Body of a hand pipette, hung on either index finger. Heights from its foot, in mm:
- Guide tube, from above: stands at 21; Ø16.6 foot, Ø20 body, Ø21.9 top, 2 wide key at the back.
- Coupling, from below: Ø13.9 shank; Ø16.2 flange clamps at 19.
- Ejector: two prongs, 5 wide, reach 9.7 out at the sides; Ø21.6 sleeve and hoop fill the foot to 17.5. Both slide 8.5.
- Cover: seam at 118.7, rising 8.7° forwards. Outline: back R14.4, centred 0.9 behind the axis; nose R10, 22.3 ahead; flanks R70. Side catches, 6.6 wide, 0.5 ahead, reach 12.25 out, hold 2.1 above 118.7 and end 0.2 above it.
- Guard, 0.4 thick: a band round the cover, flush with the outline, and tabs, 4 wide, under the seam at both ends.
- Radio disc, 6 x 2, 23 ahead, under a Ø6.3 post.
- Back: 10 x 6 window at 77; Ø4 plugs with Ø5.5 heads at 88 and 103.
- 70 N axially, 121 °C steam, ethanol; 20,000 a year.

The whole drive hangs on one ledge, 2 mm thick, between the guide tube and the coupling's flange. The lever from the flange's edge to the wall is about 2.8 mm, and the prongs' slots leave some 40 mm of ledge round it, so 70 N gives roughly 7 MPa in bending. PP carries that, bears the steam and moulds cheaply at this volume.

The mould has two halves, a long core from each end and a side core for the back's openings. So both bores widen 0.6° away from the ledge. A bore on draft can't centre the tube, so four ribs, 18 mm high, come in to 8.33 mm from the axis and leave its foot 0.03 mm. Two more ribs hold the key in a 2.1 mm slot.

The head runs forwards into a hollow hook for the index finger, with a pocket for the disc inside it. Seven shallow ripples at 8 mm pitch give the fingers grip. Two lugs with eyes stand above the seam for the cover's catches. Catches that end 0.2 mm above 118.7 can't snap home: at their front corners, 3.8 mm ahead of the axis, the sloping seam lifts the rim 0.58 mm above 118.7, so they strike it 0.38 mm early. Cutting the rim down for them is no cure: the mould's halves shape the eyes from outside, so the cut would run out under the guard as a slit up to 0.6 mm high. The cover's designer is therefore asked to end the catches 0.8 mm above 118.7 before either part is made, which clears the rim by 0.2 mm. Their lead-in must still start 11.65 mm out: ends merely cut off there would be 11.93 mm out and land on the lugs, whose inner faces are 11.79 mm out at the top.

The part in build123d (millimetres):

```python
"""Handle. Its origin is on the axis at the foot, and its front points to -X. Z_ heights count from the pipette's lower end, 98 mm below the foot."""

from functools import cache
from math import acos, cos, radians, sin, tan
from build123d import *

DRAFT = 0.6
SLOPE = tan(radians(DRAFT))
UP = (Align.CENTER, Align.CENTER, Align.MIN)
Z_HANDLE = 98
Z_FIELD, Z_WINDOW, Z_PLUGS = 107, 175, (186, 201)  # in the handle's back
Z_LEDGE = 119
WEB = 2
GRIP = [(0, 12.1, 12.1, 12.1), (7, 12.6, 12.6, 12.6), (15, 12.9, 12.9, 12.9), (28, 13.1, 13.1, 13.1), (44, 13.4, 13.4, 13.2),
        (60, 13.8, 13.8, 13.3), (74, 14.1, 14.1, 13.4), (85, 14.3, 14.2, 13.5), (92, 14.2, 14.3, 13.5), (98, 13.3, 14.4, 13.5),
        (103, 12.5, 14.5, 13.5), (107, 12.8, 14.6, 13.5), (110.5, 14.3, 14.6, 13.5), (113, 17.2, 14.7, 13.5), (115, 21.5, 14.7, 13.5)]
RIPPLES, RIPPLE_TOP, RIPPLE_PITCH, RIPPLE_R, RIPPLE_SWEEP = 7, 90, 8, 4, 14.2
RIPPLE_FLOOR, RIPPLE_STEP = 13.6, 0.12  # the top ripple's floor from the axis; each next one lies a step further in
ROOM_R, MOUTH_R, RIB_T, RIB_H = 10.1, 11.1, 1.6, 18  # above and below the ledge
LUG_X, LUG_Y, LUG_W, LUG_H, CATCH_W, CATCH_Z = -0.5, 11.75, 10, 4.2, 6.6, 2.1  # the cover's snaps, above the seam
WINDOW_W, WINDOW_H, FIELD_W, FIELD_H = 10, 6, 12, 8
PLUG_HEAD_D, PLUG_HEAD_H = 5.5, 1
PORT_D = 3.6
PLUG_L = 5
PLUG_X = 9.25
TAG_X = -23
POCKET_R = 3.1
POCKET_H = 5
CHIN, SEAM, CROWN, FLANK_R, BACK_X = (14.1, 8.8, -21), (14.4, 10, -22.3), (12.6, 9.6, -22), 70, 0.9
Z_CHIN, Z_SEAM, Z_CROWN, SEAM_TILT, CROWN_TILT, CHIN_CAMBER = 212, 216.7, 224.7, 8.7, 3, 200
GUARD_T = 0.4
GUARD_R = 2.8
TAB_W = 4
SEAM_PLANE = Plane.XY.rotated((0, SEAM_TILT, 0))
CROWN_PLANE = Plane(Pos(Z=Z_CROWN - Z_SEAM) * Rot(Y=CROWN_TILT))
COUPLING_D = 14
FOOT_R = 8.3
KEY_W = 2
PRONG_R = 9.7
SLOT_W = 5.6


def profile(*points, rounds=()):
    """A half section (radius, height) to revolve; rounds are (index of a point, radius)."""
    with BuildSketch(Plane.XZ) as section:
        Polygon(*points, align=None)
        for k, radius in rounds:
            fillet(section.vertices().sort_by_distance((*points[k], 0))[0], radius)
    return section.sketch


def turned(*points, x=0):
    """That half section, turned about an upright axis at x."""
    with BuildPart() as body:
        revolve(profile(*points), Axis.Z)
    return Pos(X=x) * body.part


def pair(width, *points):
    """Two opposite strips, on +X and -X, of a turned section."""
    with BuildPart() as strips:
        revolve(profile(*points), Axis.Z)
        Box(50, width, 500, mode=Mode.INTERSECT)
    return strips.part


def outline(plane, size, inset=0.0):
    """The head in plan: a round back and a round nose, joined by two flank arcs."""
    back_r, nose_r, nose_x = size
    span, a, b = BACK_X - nose_x, FLANK_R - back_r, FLANK_R - nose_r
    turn = acos((a * a + span * span - b * b) / (2 * a * span))
    centre = Vector(BACK_X - a * cos(turn), -a * sin(turn))
    p, q = (centre + (Vector(x, 0) - centre).normalized() * (FLANK_R - inset) for x in (BACK_X, nose_x))
    with BuildSketch(plane) as plan:
        with BuildLine():
            ThreePointArc(p, (BACK_X + back_r - inset, 0), (p.X, -p.Y))
            RadiusArc((p.X, -p.Y), (q.X, -q.Y), FLANK_R - inset)
            ThreePointArc((q.X, -q.Y), (nose_x - nose_r + inset, 0), q)
            RadiusArc(q, p, FLANK_R - inset)
        make_face()
    return plan.sketch


@cache
def hood(inset=0.0, play=0.0):
    """The head above the seam, with its origin in the seam. Play narrows its sides only."""
    with BuildPart() as body:
        loft([outline(SEAM_PLANE, SEAM, inset + play), outline(CROWN_PLANE.offset(-inset), CROWN, inset + play)], ruled=True)
        fillet(body.faces().sort_by(Axis.Z)[-1].edges(), max(GUARD_R - inset, 0.6))
    return body.part


@cache
def chin(inset=0.0):
    """The head below the seam, with its origin in the seam."""
    with BuildPart() as body:
        loft([outline(Plane.XY.offset(Z_CHIN - Z_SEAM + inset), CHIN, inset), outline(SEAM_PLANE, SEAM, inset)], ruled=True)
        if not inset:
            with Locations((0, 0, Z_CHIN - Z_SEAM + CHIN_CAMBER + 0.05)):
                Cylinder(CHIN_CAMBER, 100, rotation=(90, 90, 0), mode=Mode.INTERSECT)
            fillet(body.faces().sort_by(Axis.Z)[0].edges(), 1.8)
    return body.part


def room_r(z):
    return ROOM_R + (z - Z_LEDGE) * SLOPE


def window_prism(width, height, taper=0.0):
    """A rounded rectangle that runs out of the handle's back, and narrows inward by the taper."""
    with BuildPart() as prism:
        with BuildSketch(Plane.YZ.offset(16)):
            RectangleRounded(width, height, height / 4)
        extrude(amount=-10, taper=taper)
    return prism.part


@cache
def handle_skin():
    with BuildPart() as skin:
        for z, front, back, half in GRIP:
            with BuildSketch(Plane(origin=((back - front) / 2, 0, z))):
                Ellipse((back + front) / 2 + 0.01, half)
        loft()
        add(Pos(Z=Z_SEAM - Z_HANDLE) * chin())
        for k in range(RIPPLES):
            with Locations((RIPPLE_SWEEP - RIPPLE_FLOOR + k * RIPPLE_STEP, 0, RIPPLE_TOP - k * RIPPLE_PITCH)):
                Torus(RIPPLE_SWEEP + RIPPLE_R, RIPPLE_R, mode=Mode.SUBTRACT)
        split(bisect_by=Plane.YZ.offset(chin().bounding_box().min.X + 0.4))  # flat for the gate
    return skin.part


@cache
def handle_rooms():
    """What the upper and the lower core take out of the handle"""
    ledge, seam, floor = Z_LEDGE - Z_HANDLE, Z_SEAM - Z_HANDLE, Z_CHIN + WEB - Z_HANDLE
    with BuildPart() as upper:
        revolve(profile((0, ledge), (ROOM_R, ledge), (room_r(Z_CROWN), Z_CROWN - Z_HANDLE), (0, Z_CROWN - Z_HANDLE)), Axis.Z)
        add(Pos(Z=seam) * split(chin(WEB), Plane.YZ.offset(-6), Keep.BOTTOM, mode=Mode.PRIVATE))
        for z, reach in ((floor - 9, 6), (floor - 4, 9.2), (floor + 0.5, 14.5)):  # cores the root of the hook
            with BuildSketch(Plane(origin=(-4, 0, z))):
                Ellipse(reach, 3.9 + reach * 0.4)
        loft(ruled=True)
        with BuildSketch(Plane.XY.offset(ledge)):  # four ribs centre the guide tube, and two take its key
            with PolarLocations(FOOT_R + 2.03, 4, 45):
                Rectangle(4, RIB_T)
            with Locations((FOOT_R + 2.03, 0)), GridLocations(0, KEY_W + RIB_T + 0.1, 1, 2):
                Rectangle(4, RIB_T)
        extrude(amount=RIB_H, taper=DRAFT, mode=Mode.SUBTRACT)
        r = POCKET_R
        add(turned((r, floor), (r + 1.1, floor), (r + 1, floor + POCKET_H), (r + POCKET_H * SLOPE, floor + POCKET_H), x=TAG_X), mode=Mode.SUBTRACT)
        with Locations(Pos(Z=seam) * SEAM_PLANE.location):  # notches for the guard's tabs
            Box(80, TAB_W + 0.6, 2 * GUARD_T + 0.2)
    with BuildPart() as lower:
        under, r, reach = ledge - WEB, COUPLING_D / 2 + 0.1, PRONG_R + 0.3
        Cone(MOUTH_R, MOUTH_R - under * SLOPE, under, align=UP)
        Cone(r + ledge * SLOPE, r, ledge, align=UP)
        add(pair(SLOT_W, (0, under), (reach, under), (reach, ledge), (0, ledge)), rotation=(0, 0, 90))  # slots for the prongs
    return upper.part, lower.part


@cache
def handle_lugs():
    """Two eyes that stand up inside the guard, for the cover's hooks"""
    with BuildPart() as lugs:
        with Locations((LUG_X, 0, -1)):
            Box(LUG_W, 40, LUG_H + 1, align=UP)
            Box(CATCH_W + 0.4, 40, CATCH_Z + 1, align=UP, mode=Mode.SUBTRACT)
        with BuildSketch(Plane.XY.offset(-1)):
            Rectangle(20, 2 * LUG_Y - 0.1)
        extrude(amount=LUG_H + 1, taper=-1, mode=Mode.SUBTRACT)
        add(hood(GUARD_T + 0.1), mode=Mode.INTERSECT)
    return Pos(Z=Z_SEAM - Z_HANDLE) * lugs.part


@cache
def handle_ports():
    """Window, plug holes and marking field in the handle's back."""
    field = Z_FIELD - Z_HANDLE
    with BuildPart() as ports:
        add(Pos(Z=field) * window_prism(FIELD_W, FIELD_H))
        add(turned((0, field - 5), (12.1, field - 5), (12.65, field + 5), (0, field + 5)), mode=Mode.SUBTRACT)
        add(Pos(Z=Z_WINDOW - Z_HANDLE) * window_prism(WINDOW_W, WINDOW_H, 1))
        for z in Z_PLUGS:
            with Locations(Pos(PLUG_X, 0, z - Z_HANDLE) * Rot(Y=90)):
                Cylinder(PORT_D / 2, PLUG_L, align=UP)
                with Locations((0, 0, PLUG_L - PLUG_HEAD_H)):
                    Cylinder(PLUG_HEAD_D / 2 + 0.05, 3, align=UP)
    return ports.part


with BuildPart() as handle:
    add(handle_skin())
    for cut in (*handle_rooms(), handle_ports()):
        add(cut, mode=Mode.SUBTRACT)
    add(handle_lugs())

result = handle.part
```
